A pivot pin joins a balancing cylinder to a cast iron fork on a robot's arm. Tightening the pin's screw must clamp the bearing's stack without pulling the fork's outer ear inward. Find a part that lets it.

Take distances from the bearing's middle, outward along the pin. The clamped stack ends at 26.8 mm, with a ring 40.2 inside and 88 outside. The outer ear reaches from 30 to 59 mm. Its boss is 76 mm across and will be bored to suit you. The pin is 39.97 mm in diameter; its head, 58 mm across, comes from outside and is drawn in by an M12 screw with about 60 kN.

The cylinder pulls with up to 45 kN across the pin, and the outer ear takes half of it. The joint swings slowly; your part does not turn. 400 a year.

The clamping force has to pass through the ear without touching it. A sleeve round the pin does this: the head presses on the sleeve, the sleeve on the stack, and the sleeve slides in the ear's bore.

It is 33 mm long, from 26.8 to 59.8, so it stands 0.8 mm proud of the ear and the head never reaches the iron. Outside it is 49.97 mm for a 50 mm bore, a close sliding fit; inside 40 mm for the pin. The 5 mm wall leaves about 560 mm² at the chamfered ends, so 60 kN make 107 MPa, which suits C45. Across the pin, half of 45 kN over 50 x 29 mm is 16 MPa on the ear. A 50 mm bore leaves 13 mm of iron in the boss.

It is turned from bar. Both ends are chamfered outside and in, so that sleeve and pin enter easily.

The part in build123d (millimetres):

```python
"""Crank sleeve. z = 0 is its inner end, on the stack, 26.8 mm from the bearing's middle; z runs outward along the pin."""

import math
from collections import namedtuple
from build123d import *

STOCK = 3
DRILL_POINT = 140
PITCH = {3: 0.5, 4: 0.7, 5: 0.8, 6: 1, 8: 1.25, 10: 1.5, 12: 1.75, 16: 2, 20: 2.5, 24: 3}  # ISO 261
Ring = namedtuple("Ring", "bore d wide")
PIVOT_PLAY = 0.03
CRANK_SLEEVE = Ring(40, 50, 33)  # slides in the fork's outer ear, so that the pin clamps the bearing and leaves the fork unbent
CUT = Mode.SUBTRACT
ASIDE = Mode.PRIVATE
MIDDLE = ((0, 0),)
Facing = namedtuple("Facing", "name plane d high spots", defaults=(STOCK + 1, MIDDLE))
Bore = namedtuple("Bore", "name plane d depth lead spots", defaults=(0, MIDDLE))  # a fit has a lead-in, or None where no cutter reaches
Pocket = namedtuple("Pocket", "name plane long wide r depth")
Slotted = namedtuple("Slotted", "name plane long wide depth")
Reamed = namedtuple("Reamed", "name plane d depth spots chip_room point", defaults=(MIDDLE, 2, DRILL_POINT))
Tapped = namedtuple("Tapped", "name plane d depth spots pitch", defaults=(MIDDLE, None))


def top(x=0, y=0, z=0):
    return Plane((x, y, z), (1, 0, 0), (0, 0, 1))


def slab(plane, long, wide, start, end, r=0, spots=MIDDLE, mode=Mode.ADD, taper=0):
    with BuildSketch(plane.offset(start)) as sketch:
        with Locations(*spots):
            RectangleRounded(long, wide, r) if r else Rectangle(long, wide)
    return extrude(sketch.sketch, end - start, dir=plane.z_dir, taper=taper, mode=mode)


def turned(plane, profile, mode=Mode.ADD):
    """Revolves a half section of (radius, height) or (radius, height, corner radius) about the plane's normal."""
    with BuildSketch(Plane(plane.origin, plane.x_dir, -plane.y_dir)) as sketch:
        Polygon(*[p[:2] for p in profile], align=None)
        for r, z, corner in (p for p in profile if len(p) == 3):
            fillet(sketch.vertices().sort_by_distance((r, z, 0))[0], corner)
    return revolve(sketch.sketch, Axis(plane.origin, plane.z_dir), mode=mode)


def pitch_of(hole):
    return hole.pitch or PITCH[hole.d]


def pilot_of(hole):
    """Diameter and full depth of the drill that opens a hole."""
    if isinstance(hole, Tapped):
        return round(hole.d - pitch_of(hole) + 0.01, 1), hole.depth + 2 * pitch_of(hole)
    if isinstance(hole, Reamed):
        return round(hole.d, 1) - 0.25, hole.depth + hole.chip_room
    return hole.d, hole.depth


def half_section(cut):
    r = cut.d / 2
    if isinstance(cut, Facing):
        return [(0, 0), (r, 0), (r, cut.high), (0, cut.high)]
    if isinstance(cut, Bore):
        mouth = [(r, -cut.lead), (r + cut.lead, 0)] if cut.lead else [(r, 0)]
        return [(0, -cut.depth), (r, -cut.depth), *mouth, (0, 0)]
    drill, deep = pilot_of(cut)
    wall = dict.fromkeys([(drill / 2, -deep), (drill / 2, -cut.depth), (r, -cut.depth)])
    return [(0, -deep - drill / 2 / math.tan(math.radians(getattr(cut, "point", DRILL_POINT) / 2))), *wall, (r, 0), (0, 0)]


def machine(cuts):
    """Takes facings, bores, pockets, slots and holes out of the part that is being built."""
    for cut in cuts:
        if isinstance(cut, Pocket):
            slab(cut.plane, cut.long, cut.wide, -cut.depth, 0, cut.r, mode=CUT)
        elif isinstance(cut, Slotted):
            with BuildSketch(cut.plane) as slot:
                SlotOverall(cut.long, cut.wide)
            extrude(slot.sketch, -cut.depth, mode=CUT)
        else:
            tool = turned(Plane.XY, half_section(cut), ASIDE)
            with Locations(*[cut.plane.location * Pos(*spot) for spot in cut.spots]):
                add(tool, mode=CUT)


def lead_in_bore(d, start, end):
    return [(d / 2 + 0.5, end), (d / 2, end - 0.5), (d / 2, start + 0.5), (d / 2 + 0.5, start)]


def ring_profile(ring, tight=0):
    r = (ring.d + tight) / 2
    return [(r - 0.5, 0), (r, 1), (r, ring.wide - 1), (r - 0.5, ring.wide), *lead_in_bore(ring.bore, 0, ring.wide)]


profile = ring_profile(CRANK_SLEEVE, -PIVOT_PLAY)
cuts = ()

with BuildPart() as piece:
    turned(top(), profile)
    machine(cuts)

result = piece.part
```
